Between the mains contacts and the earthed strap of a wall outlet sits one insulating deck; 2,000,000 a year, dry, up to 40 °C. From the body's centre (Z from its back, mm), the housing's rim is at Z 20.8 with a 1.2 recess, and the cover meets the deck at Z 23.3. The strap's underside lies at Z 29, with 2.1 holes at Y 25.4 and -17.3 on the centreline, shared with shutter trays whose 2.15 holes span Z 30.9 to 31.9. Contact jaws, 5.4 x 6.4, stand at X ±6.35 beside those holes with their bottoms at Z 18.8; earth pins reach Z 16.6 at Y 13.5 and -29.2, above parts that end at Z 15.1. A 3.2 reset pin slides at X 0, Y 2.1 inside a 5.5 spring that presses 13 N at Z 25, and an earth lug, 9.2 wide, back face at Y -28.8, foot at Z 17, centred on X -10.4, takes 60 N inward and 1.8 N·m. A test button's 2.4 stem slides at X -11.3, Y 2.1 below a 4.2 spring seated at Z 29.5, two light pipes, 2 x 2, pass through at X 12.6, Y 0.3 and 3.9, and four 2 mm housing screws at X ±18.2, Y ±30.2.

Insulation, stiffness in warmth and many small seats in one piece point to glass-filled flame-retardant PBT, injection moulded with a straight pull.

The base is a deck 1.2 mm thick, from Z 19.6 to 20.8, whose lower edge is the spigot in the housing. Two blocks rise from it to Z 29 and carry the strap. A 2 mm peg on each passes through the strap into the shutter tray, so both are located from one piece. Wells in the blocks seat the jaws at Z 18.8 and widen to 6.5 mm above the deck, where the leaves have to open. The earth wells go down to 16.3 and keep a 1 mm floor, which ends at 15.3 and clears the parts below by 0.2. A floor as thick as the deck, 1.2 mm, would end exactly at 15.1 and leave no gap, and a part that stands 0.1 mm high would already push the deck up off the housing's rim.

A tube with a 3.5 mm bore guides the reset pin and carries its spring on top. At the lower end a niche encloses the earth lug: its sides take the torque, and a pad behind the foot takes the push. The price of so many seats is sharp inside corners.

The model, in FreeCAD:

```python
"""Separator. Only its rim and the lintels over the terminals are outside."""

from math import radians, tan
import FreeCAD as App
import Part
from FreeCAD import Vector

DRAFT = 0.5
SIDES = (1, -1)  # hot, neutral
BODY_X, BODY_Y = 21.3, 33.4  # half width, half length
SHOULDER_Z = 30.2
FLANGE_Z = 28.9
SEAM_Z = 23.3
RIM_Z = 20.8
DECK_Z = 19.6
RECESS_X = 17.8
SCREW_X = 18.2
SCREW_Y = 30.2
SCREW_D = 2
COVER_RECESS = [(BODY_X, 28.5), (RECESS_X, 25.5), (RECESS_X, 16), (BODY_X, 13.6)]
SOCKETS_Y = (25.4, -17.3)
SLOT_X = 6.35
EARTH_DROP = 11.9
EARTHS_Y = [y - EARTH_DROP for y in SOCKETS_Y]
WELL_Z, EARTH_WELL_Z = 18.8, 16.3  # room for blades of 18.3 and a pin of 21.4
WELL_X, SEAT_X, BLOCK_X = 3.25, 2.85, 10.7  # half widths of a jaw's well, of its seat and of a socket's block
BAND_Y = 2.1
PIPE_X, PIPE_W, PIPES_Y = 12.6, 2, (BAND_Y + 1.8, BAND_Y - 1.8)
STEM_X = -11.3
TOWER_Z = 29.5
STRAP_T = 1.2
STRAP_X = 9.3
STRAP_Z = SHOULDER_Z - STRAP_T
NO8 = 4.17
PEG_D = 2
LUG_X = -10.4
LUG_Y = -30
LUG_W = 9.2
LUG_FOOT_Z = 17
NICHE_X, NICHE_Y = (LUG_X - LUG_W / 2 - 0.15, LUG_X + LUG_W / 2 + 0.15), LUG_Y + STRAP_T + 0.1  # its sides and its back
TERMINAL_X, TERMINAL_Y, TERMINAL_Z, TERMINAL_T = 16.5, 19.5, 13, 0.8
PLATE_HOLE = 4.5
WINDOW_Y = 5.6
LINTEL_Z = 19.3
CLAMP_W = 10.2
EARTH_SCREW_L = 6.35
CLAMP_X = TERMINAL_X - TERMINAL_T
CORE_Y = -21.5
ARM_T = 0.3
ARM_X = 5.9
ARM_W = 5.4
ARM_Z = 15.5
FACE_TIP_Y, LOAD_TIP_Y = BAND_Y - 4, BAND_Y + 4
RAIL_END = 4.4
FOOT_Y = (FACE_TIP_Y - 4, FACE_TIP_Y + ARM_W / 2)  # the rail's foot
PIN_D = 3.2
SPRING_SEAT_Z = 25
TRAY_Z = 31.9


def both_sides(half):
    return half + [(-u, v) for u, v in reversed(half)]


def all_round(quarter):
    return both_sides(quarter + [(u, -v) for u, v in reversed(quarter)])


def polygon(points):
    """A closed wire through points."""
    return Part.makePolygon(points + points[:1])


def prism(corners, z0, z1):
    """Extrudes corners (x, y) from z0 to z1."""
    return Part.Face(polygon([Vector(x, y, z0) for x, y in corners])).extrude(Vector(0, 0, z1 - z0))


def along_x(corners, x0, x1):
    """Extrudes corners (y, z) from x0 to x1."""
    return Part.Face(polygon([Vector(x0, y, z) for y, z in corners])).extrude(Vector(x1 - x0, 0, 0))


def along_y(corners, y0, y1):
    """Extrudes corners (x, z) from y0 to y1."""
    return Part.Face(polygon([Vector(x, y0, z) for x, z in corners])).extrude(Vector(0, y1 - y0, 0))


def span(middle, half):
    return middle - half, middle + half


def block(xs, ys, z0, z1, draft=0):
    """A block from z0 to z1, narrowing by draft."""
    height = abs(z1 - z0)
    x, y = abs(xs[1] - xs[0]) / 2, abs(ys[1] - ys[0]) / 2
    inset = height * tan(radians(draft))
    wedge = Part.makeWedge(-x, 0, -y, inset - y, inset - x, x, height, y, y - inset, x - inset)
    turn = App.Rotation(Vector(1, 0, 0), 90 if z1 > z0 else -90)  # a wedge narrows along its y
    wedge.Placement = App.Placement(Vector(sum(xs) / 2, sum(ys) / 2, z0), turn)
    return wedge


def boss(x, y, d, z0, z1, draft=0):
    """A round boss or hole from z0 to z1, narrowing by draft."""
    height = abs(z1 - z0)
    base, axis = Vector(x, y, z0), Vector(0, 0, z1 - z0)
    if draft == 0:
        return Part.makeCylinder(d / 2, height, base, axis)
    return Part.makeCone(d / 2, d / 2 - height * tan(radians(draft)), height, base, axis)


def rim_outline(z):
    """The rim's rounded outline at z."""
    r = 1 - (FLANGE_Z - z) * tan(radians(DRAFT))
    x, y = BODY_X - 1, BODY_Y - 1
    arcs = [
        Part.makeCircle(r, Vector(u, v, z), Vector(0, 0, 1), 90 * i, 90 * (i + 1))
        for i, (u, v) in enumerate([(x, y), (-x, y), (-x, -y), (x, -y)])
    ]
    edges = []
    for i, arc in enumerate(arcs):
        edges += [Part.makeLine(arcs[i - 1].Vertexes[-1].Point, arc.Vertexes[0].Point), arc]
    return Part.Wire(edges)


SEPARATOR_POCKET = [(12.3, 30.8), (12.3, 23.8), (15.4, 23.8), (15.4, 11.8), (18.6, 8.5)]

# Rim, drafted from the flange and cut off at the seam
deck = Part.makeLoft([rim_outline(RIM_Z), rim_outline(SEAM_Z)], True, True)

# Recesses over the terminals, wider towards the rim's foot
recess_foot = Part.Face(polygon([Vector(x, y, RIM_Z) for x, y in COVER_RECESS]))
recess_foot = recess_foot.makeOffset2D((FLANGE_Z - RIM_Z) * tan(radians(DRAFT)), 2)
recess_top = polygon([Vector(x, y, FLANGE_Z) for x, y in COVER_RECESS])
recess = Part.makeLoft([recess_foot.Wires[0], recess_top], True, True)
for tool in (recess, recess.mirror(Vector(0, 0, 0), Vector(0, 1, 0))):
    deck = deck.cut(tool).cut(tool.mirror(Vector(0, 0, 0), Vector(1, 0, 0)))

deck = deck.cut(prism(all_round(SEPARATOR_POCKET), SEAM_Z, RIM_Z))
deck = deck.fuse(prism(all_round([(13.45, 31.95), (13.45, 24.95), (16.6, 24.95), (16.6, 12.3), (19.75, 8.9)]), RIM_Z, DECK_Z))  # spigot in the housing

for y in SOCKETS_Y:  # blocks that carry strap and shutters, with a well for each jaw
    deck = (
        deck.fuse(block(span(0, BLOCK_X), span(y, 5.7), RIM_Z, STRAP_Z, DRAFT))
        .fuse(along_y(both_sides([(10.2, DECK_Z), (10.2, WELL_Z - 0.2), (9.2, WELL_Z - 1.2)]), *span(y, 5.6)))  # bevelled, for the open clamps
        .cut(block(span(0, 2.05), span(y, 4.5), WELL_Z - 1.2, STRAP_Z - 1.2, DRAFT))
        .fuse(boss(0, y, PEG_D, STRAP_Z, TRAY_Z - 0.2))
    )
    for s in SIDES:
        deck = deck.cut(block(span(s * SLOT_X, WELL_X), span(y, RAIL_END + 0.15), STRAP_Z, RIM_Z, DRAFT))
        deck = deck.cut(block(span(s * SLOT_X, SEAT_X), span(y, RAIL_END), RIM_Z, WELL_Z))
for s in SIDES:
    deck = deck.cut(block((s * 8, s * (SLOT_X + WELL_X)), SOCKETS_Y, STRAP_Z, RIM_Z, DRAFT))  # channel for the rail
for y in EARTHS_Y:
    deck = deck.fuse(block(span(0, 3.7), (max(y - 3.7, -31.9), y + 3.7), DECK_Z, EARTH_WELL_Z - 1, DRAFT))  # its floor clears the parts below by 0.2
    deck = deck.cut(block(span(0, 2.7), span(y, 2.8), SEAM_Z, EARTH_WELL_Z, DRAFT))

deck = (
    deck.fuse(boss(0, BAND_Y, 5.7, RIM_Z, SPRING_SEAT_Z, DRAFT))
    .cut(boss(0, BAND_Y, PIN_D + 0.3, DECK_Z, SPRING_SEAT_Z))
    .fuse(boss(STEM_X, BAND_Y, 4.3, RIM_Z, TOWER_Z, DRAFT))
    .cut(boss(STEM_X, BAND_Y, 2.6, DECK_Z, TOWER_Z))
    .fuse(block(span(PIPE_X, PIPE_W / 2 + 1.4), span(BAND_Y, 3.8), RIM_Z, SEAM_Z, DRAFT))  # sockets that key the light pipes
)
for y in PIPES_Y:
    deck = deck.cut(block(span(PIPE_X, PIPE_W / 2 + 0.55), span(y, PIPE_W / 2 + 0.05), RIM_Z, SEAM_Z))
    deck = deck.cut(block(span(PIPE_X, PIPE_W / 2 + 0.1), span(y, PIPE_W / 2 + 0.05), DECK_Z, RIM_Z))

for s in SIDES:
    deck = (
        deck.fuse(block(span(0, 2), span(BAND_Y + s * 4.8, 0.5), RIM_Z, STRAP_Z, DRAFT))  # backs the strap where it stops the reset button
        .fuse(boss(s * ARM_X, LOAD_TIP_Y, 5.4, RIM_Z, RIM_Z + 0.5))  # closed pocket for the load tip's tail
        .cut(boss(s * ARM_X, LOAD_TIP_Y, 4.1, DECK_Z, DECK_Z + 0.7))
        .fuse(block(span(0, STRAP_X), (s * 32.05, s * 33.3), SEAM_Z, STRAP_Z, DRAFT))  # fills the cover's notch
        .cut(block((s * 3, s * 9.15), (FOOT_Y[0] - 0.15, FOOT_Y[1] + 0.15), DECK_Z, RIM_Z))  # window for the contact on the rail's foot
        .fuse(block((s * 3.4, s * 5), span(CORE_Y, 1.3), WELL_Z - 1.2, ARM_Z + ARM_T))  # holds the arm's root
        .fuse(block((s * 15, s * (TERMINAL_X + 0.1)), span(-TERMINAL_Y, PLATE_HOLE / 2 - 0.05), DECK_Z, TERMINAL_Z + CLAMP_W / 2 + 0.4))  # tongue in the line terminal's slot
        .fuse(block((s * CLAMP_X, s * TERMINAL_X), span(-TERMINAL_Y, PLATE_HOLE / 2 - 0.15), TERMINAL_Z + CLAMP_W / 2 + 0.4, TERMINAL_Z + 2.3))
    )
    for e in SIDES:
        far = TERMINAL_Y + WINDOW_Y
        deck = (
            deck.fuse(block((s * (TERMINAL_X + 0.1), s * (RECESS_X - 0.1)), span(e * TERMINAL_Y, WINDOW_Y - 0.15), RIM_Z, LINTEL_Z))
            .cut(boss(s * SCREW_X, e * SCREW_Y, SCREW_D + 0.3, RIM_Z, SEAM_Z))
            .fuse(block((s * 10.1, s * 12.2), (e * far, e * (far + 1.4)), DECK_Z, TERMINAL_Z - 4, DRAFT))  # keeps the open clamp from turning
        )

# Niche whose back and sides take the push and the torque on the earth lug
seat = LUG_Y + STRAP_T
deck = (
    deck.fuse(block((LUG_X, NICHE_X[1] + 1.3), (-32.5, NICHE_Y + 1.3), RIM_Z, STRAP_Z - STRAP_T, DRAFT))
    .fuse(block((-13.4, -3.5), (NICHE_Y, NICHE_Y + 1.3), DECK_Z, LUG_FOOT_Z, DRAFT))
    .cut(block(NICHE_X, (-34, NICHE_Y), STRAP_Z, DECK_Z, DRAFT))
    .fuse(along_x([(NICHE_Y + 0.2, LUG_FOOT_Z), (seat, LUG_FOOT_Z), (seat, DECK_Z), (NICHE_Y + 0.2, RIM_Z)], *span(LUG_X, 2.5)))  # pad on which its foot bears
    .cut(block(span(LUG_X, (NO8 + STRAP_T) / 2 + 0.2), (LUG_Y, LUG_Y + EARTH_SCREW_L + 0.5), STRAP_Z, RIM_Z, DRAFT))
)

result = deck.removeSplitter()
Part.show(result)
```
